In the wrist of an arm prosthesis, two disc springs squeeze a friction joint, and this part sets how hard. A dealer adjusts it with the arm assembled.

- It runs on an M12 x 1.5 aluminium stud, which has two flats 10 mm apart and stands 7.9 mm out of the spring pack. The stud is hollow: a connector's brass M8 x 1 body is screwed 6 mm deep into its end, and the wall under the flats is only 1 mm thick there.
- The outer spring bears on it with its rim, 25 mm across, with up to 560 N. From slack to that force the pack closes 0.6 mm.
- It turns inside a 36 mm bore.
- The only access is by two opposite 4.5 mm radial holes through the bore's wall, 3 mm behind the spring's rim, for a 2 mm hex key.
- It must lock at any angle without harming the stud's thread, and the key must be able to hold it while the stud is turned.
- Sweat may reach it. We need 150 a year.

A plain round nut does this, since no spanner can reach it. It is 28 mm across, so the spring's 25 mm rim rests fully on its face and 4 mm stay free to the bore all round.

At 6 mm thick it engages four turns of thread. The stud's flats take away nearly a third of their flanks, and 560 N still presses the rest with only about 7 MPa. The thickness also puts a radial M4 hole at mid-height, 3 mm behind the spring face, in line with the access holes. A brass-tipped set screw in it locks the nut anywhere. The screw presses on the stud 4.9 mm from its end, where the wall is thin, so it is tightened only lightly, and only with the connector in place to back the wall. The key that loosens the screw then holds the nut.

One turn is 1.5 mm, so the whole range takes 0.4 of a turn, fine enough to set by feel. The nut is turned from brass, which doesn't seize on the aluminium stud as aluminium would, and doesn't rust. But where sweat lies between the two, brass makes the aluminium corrode, so the stud's thread is coated with waterproof grease before the nut goes on, and again whenever the nut is taken off. Thread and cross hole follow in a jig.

CAD program (build123d, mm):

```python
"""Wrist nut. M12 x 1.5, locked by its set screw."""

from build123d import *

STUD_D = 12
NUT_D = 28
NUT_THICK = 6
SET_SCREW_D = 4
KEY_HOLE_ANGLES = (135, 315)
CLIP_GROOVE = 3.2
RELEASE_GROOVE = 4
TAPER = 0  # in place of a step's diameter: a cone from the step before to the next


def rod(d, z0, z1, at=(0, 0)):
    return Solid.make_cylinder(d / 2, z1 - z0, Plane((*at, z0)))


def profile(steps, edge=0.3, bore=False):
    """The line (radius, z) of steps (diameter, z to which it reaches), which follow the z at which they start.

    Outer corners are chamfered, but for those of a cone or a clip's groove."""
    start, *steps = steps
    way, line = (-1 if bore else 1), []
    for k, (d, end) in enumerate(steps):
        before, after = (way * (d - steps[i][0]) / 2 if 0 <= i < len(steps) else 9 for i in (k - 1, k + 1))
        for z, drop, toward in ((start, before, 1), (end, after, -1)):
            size = min(edge, (end - start) / 4)
            plain = drop < 9 and steps[k - toward][0] in (TAPER, CLIP_GROOVE, RELEASE_GROOVE)
            corner = [(d / 2 - way * size, z), (d / 2, z + toward * size)] if size and drop > size + 0.1 and not plain else [(d / 2, z)]
            line += corner[::toward] if d != TAPER else []
        start = end
    return line


def section(outside, bore=None, edge=0.3):
    """Half of a turned piece, cut along its axis."""
    line = profile(outside, edge)
    back = profile(bore, edge, True)[::-1] if bore else [(0, line[-1][1]), (0, line[0][1])]
    return Face(Wire.make_polygon([(r, 0, z) for r, z in line + back]))


def radial(z, angle):
    return Rot(0, 0, angle) * Location((0, 0, z), (0, 90, 0))


with BuildPart() as nut:
    revolve(section((0, (NUT_D, NUT_THICK))), Axis.Z)
    Hole(STUD_D / 2)
    add(radial(NUT_THICK / 2, KEY_HOLE_ANGLES[0]) * rod(SET_SCREW_D, 0, NUT_D), mode=Mode.SUBTRACT)

result = nut.part
```
